The base of a mobile disinfection tower holds mains electrics and needs a wipeable skin that comes off quickly for service. This piece is one half of it; an opposite half closes the ring. Heights are from the floor, radii from the tower's axis, angles from the parting plane.

- Top: slides in between support shoulders at 276 mm and a deck underside at 281 mm. The shoulders are 25.4 mm across, on a 155 mm radius, with 14 mm noses above them. The deck reaches a radius of 183 mm, and a soft seal round it presses down by 0.4 mm at 189 mm. The seal's tail, 1 mm thick, lies under the deck's outer 8 mm.
- Bottom: ends at 145 mm. Two M4 threaded lugs stand behind the wall at 58 and 122 degrees, 157.5 mm high, with faces at 268.5 mm.
- A rubber web fills a 1.5 mm gap between the halves.
- Inside: a chassis of 267.5 mm radius, 149 mm high, and wires at 230 mm radius, 268 mm high.
- Flame-retardant; 300 a year. The tower's UV-C lamps shine on its outside.

A half ring over half a metre wide, at this volume, suits vacuum forming: one open form, no press tool. ABS V0 takes paint and disinfectant and resists flame. Its outside must be painted, since UV-C makes bare ABS brittle. I make it 3 mm thick after forming. Both halves formed as one ring, with the centre still in, have 1.8 times the area of the flat sheet, so this takes sheet of about 5.5 mm; 3 mm sheet would end at 1.65 mm on average. Where the crown rests on the shoulders it needs its full 3 mm: if it is more than 0.4 mm thinner, it sinks clear of the seal. The first formed piece must be measured there.

The skirt leans from 272 mm radius at the bottom to 269 mm at the shoulder, 1.6 degrees, so it leaves the form. Above it, a bevel and a gently falling crown shed liquid outward. All bends have a 9 mm radius on the outside, which keeps the sheet from thinning sharply.

The crown runs in to a radius of 162.5 mm. There it rests on the support shoulders and clears their noses by 0.5 mm, which centres it. Its top lies at 279 mm, 2 mm under the deck and 1 mm under the seal's tail, so it slides in without catching. That edge needs no screws; two 5.5 mm holes at the lugs hold the skirt. Each end is trimmed back 0.75 mm for the rubber web.

The part in FreeCAD (millimetres):

```python
"""Base cover. The front half, drawn on the rear side (+Y) and turned 180 degrees about the tower's axis into place. Its crown slides in between the deck and the spacers' shoulders, and two screws hold its skirt."""

import math
import FreeCAD as App
import Part
from FreeCAD import Vector

PLATE = 4.76
OUTRIGGER_T = 9.53
CLEAR = {3: 3.4, 4: 4.5, 5: 5.5, 6: 6.6, 8: 9}
REAR = 90
CASTOR_H = 135
COVER_WALL, COVER_BLEND, COVER_OPENING, COVER_PLAY = 3, 9, 162.5, 2  # the halves slide in under the deck and its seal
COVER_GAP = 1.5
LUG, LUG_ANGLE = 16, 32  # the lugs behind the cover's screws, each side of front and rear
Z_RIM, Z_SHOULDER, Z_BEVEL, Z_DECK = 145, 251, 273, 281
RIM_R, SHOULDER_R, BEVEL_R, CROWN_R = 272, 269, 247, 185
Z_CHASSIS = CASTOR_H + OUTRIGGER_T
Z_BAY = Z_CHASSIS + PLATE
Z_CROWN = Z_DECK - COVER_PLAY


def turned(angle):
    return App.Rotation(Vector(0, 0, 1), angle)


COVER_DRAFT = math.atan2(RIM_R - SHOULDER_R, Z_SHOULDER - Z_RIM)
# each hole's point on the skirt and the skirt's outward normal there
COVER_HOLES = [
    (turned(angle).multVec(Vector(RIM_R - (z - Z_RIM) * math.tan(COVER_DRAFT), 0, z)),
     turned(angle).multVec(Vector(math.cos(COVER_DRAFT), 0, math.sin(COVER_DRAFT))))
    for angle, z in ((REAR + side * LUG_ANGLE, Z_BAY + LUG / 2 + 0.2) for side in (-1, 1))]
COVER_LINE = [(COVER_OPENING, Z_CROWN), (CROWN_R, Z_CROWN), (BEVEL_R, Z_BEVEL), (SHOULDER_R, Z_SHOULDER), (RIM_R, Z_RIM)]


def wall_section(line, blend, wall):
    points = [Vector(r, 0, z) for r, z in line]
    # normals point into the wall; both skins' blends share their centres
    normals = [Vector(0, 1, 0).cross(b - a).normalize() for a, b in zip(points, points[1:])]
    corners = [(p + (m + n) * (blend / (1 + m.dot(n))), m, n)
               for p, m, n in zip(points[1:], normals, normals[1:])]

    def skin(depth):
        radius = blend - depth
        edges = []
        start = points[0] + normals[0] * depth
        for centre, m, n in corners:
            first, last = centre - m * radius, centre - n * radius
            middle = centre - (m + n).normalize() * radius
            edges.append(Part.LineSegment(start, first).toShape())
            edges.append(Part.Arc(first, middle, last).toShape())
            start = last
        edges.append(Part.LineSegment(start, points[-1] + normals[-1] * depth).toShape())
        return edges

    rim = Part.LineSegment(points[-1], points[-1] + normals[-1] * wall).toShape()
    opening = Part.LineSegment(points[0] + normals[0] * wall, points[0]).toShape()
    return Part.Face(Part.Wire(skin(0) + [rim] + skin(wall)[::-1] + [opening]))


def drills(places, d, depth):
    return [Part.makeCylinder(d / 2, depth, point + normal, normal * -1) for point, normal in places]


cover = wall_section(COVER_LINE, COVER_BLEND, COVER_WALL).revolve(Vector(0, 0, 0), Vector(0, 0, 1), 180)
cover = cover.cut(Part.makeBox(3 * RIM_R, COVER_GAP, 2 * Z_DECK, Vector(-1.5 * RIM_R, -COVER_GAP / 2, 0)))
for drill in drills(COVER_HOLES, CLEAR[5], 2 * COVER_WALL):
    cover = cover.cut(drill)

result = cover
Part.show(result)
```
